On the take-up reel of a tape packing machine, an operator sets the slip of a friction clutch by turning a knob on an M12 spindle. Design the piece that keeps this knob from creeping once it is set. The knob is 62 mm in diameter, and its flat front face is the datum; from there the M12 x 1.75 thread runs on for 84 mm to the spindle's free end. A 22 N spring pushes the knob towards that end, and the reel turns at up to 10 rpm. The piece is tightened and taken off by hand at every reel change, in a dry workshop. Forty are needed a year.

A second threaded ring, jammed against the knob, locks it at any setting and needs no tool.

The ring is 34 mm in diameter. That is enough for a finger grip, and it leaves a 14 mm band of the knob's face uncovered, so the other hand can hold the knob while the ring is turned. It is 12 mm long and threaded M12 right through, which gives almost seven turns of thread. A hand torque of 1 N m jams it with roughly 1 / (0.25 x 0.012) = 330 N, far above the 22 N of the spring. The factor is 0.25, not the 0.2 of an ordinary nut, because the ring's wider face takes more of the torque in friction.

Aluminium 6061 carries this load easily. The ring is turned and tapped on the bar, then anodised. Chamfers of 1 mm on both ends spare the fingers.

The part in build123d (millimetres):

```python
"""Take-up lock ring."""

from build123d import *

LOCK_RING_D = 34
LOCK_RING_L = 12


def revolved(*points, mode=Mode.ADD):
    """An outline of (radius, z), turned about z."""
    with BuildSketch(Plane.XZ, mode=Mode.PRIVATE) as outline:
        Polygon(*points, align=None)
    revolve(outline.sketch, Axis.Z, mode=mode)


def turned(start, *steps, bore=0, edge=0.4):
    """A stepped round along z from start; each step is (diameter, z of its end). Both ends are chamfered."""
    points, z = [], start
    for d, end in steps:
        points += [(d / 2, z), (d / 2, end)]
        z = end
    first, last = points[0][0], points[-1][0]
    if edge:
        points = [(first - edge, start), (first, start + edge), *points[1:-1], (last, z - edge), (last - edge, z)]
    revolved((bore / 2, start), *points, (bore / 2, z))


with BuildPart() as ring:
    turned(0, (LOCK_RING_D, LOCK_RING_L), bore=12, edge=1)

result = ring.part
```
